Each window of a stove's chimney has a glass pane between the wall and an outer frame. The piece wanted here sets the distance between the two and shuts the pane in at its edges.

The pane is 91 × 60 × 2. A soft fibre tape, 0.8 thick, is folded round its edge, so it measures 92.6 × 61.6 × 3.6. The tape should be squeezed by roughly a third. The glass must never carry the screws' load, and needs room to expand.

From the window's centre, M4 screws pass at 32.5 left and right, 35 below, and at the middle, 35 above. Their holes in the wall are 4.5. The wall is flat for 54 to each side, 41 downward and 40 upward. It gets hot, and it is used outdoors. Two go into each stove, so 2,000 a year.

Thickness comes first. With 3 mm between wall and frame, the tape on each face goes from 0.8 to 0.5, a squeeze of 37%. The screws then clamp metal on metal, however hard they are tightened.

So it is a closed ring of 3 mm stainless 304, laser cut and painted black. The pocket is 93 × 62, which leaves 0.2 round the taped pane, and the tape itself gives as well. The ring shuts the pane in on all four sides, so it can't slip.

The outline is 97.5 × 67, which makes the sides 2.25 to 2.5 wide. At each screw a round lobe of 4.5 radius surrounds a 4.5 hole, with 1.75 of metal left towards the pocket. The lobes reach 39.5 above and below the centre and stay on the flat wall.

CAD program (CadQuery, mm):

```python
"""Spacer."""

import cadquery as cq

THICK = 3
M4_CLEAR = 4.5
FRAME = (97.5, 67, 6)
FRAME_SCREWS = [(-32.5, -35), (32.5, -35), (0, 35)]
POCKET, SPACER_LOBE = (93, 62, 3.5), 4.5  # the spacer shuts the taped pane in all round; the frame squeezes the tape by a third

width, height, corner = FRAME
open_width, open_height, open_corner = POCKET

opening = (
    cq.Workplane("XY")
    .rect(open_width, open_height)
    .extrude(THICK)
    .edges("|Z")
    .fillet(open_corner)
)

plate = (
    cq.Workplane("XY")
    .rect(width, height)
    .extrude(THICK)
    .edges("|Z")
    .fillet(corner)
    .pushPoints(FRAME_SCREWS)
    .circle(SPACER_LOBE)
    .extrude(THICK)
    .pushPoints(FRAME_SCREWS)
    .circle(M4_CLEAR / 2)
    .cutThruAll()
    .cut(opening)
)

result = plate
```
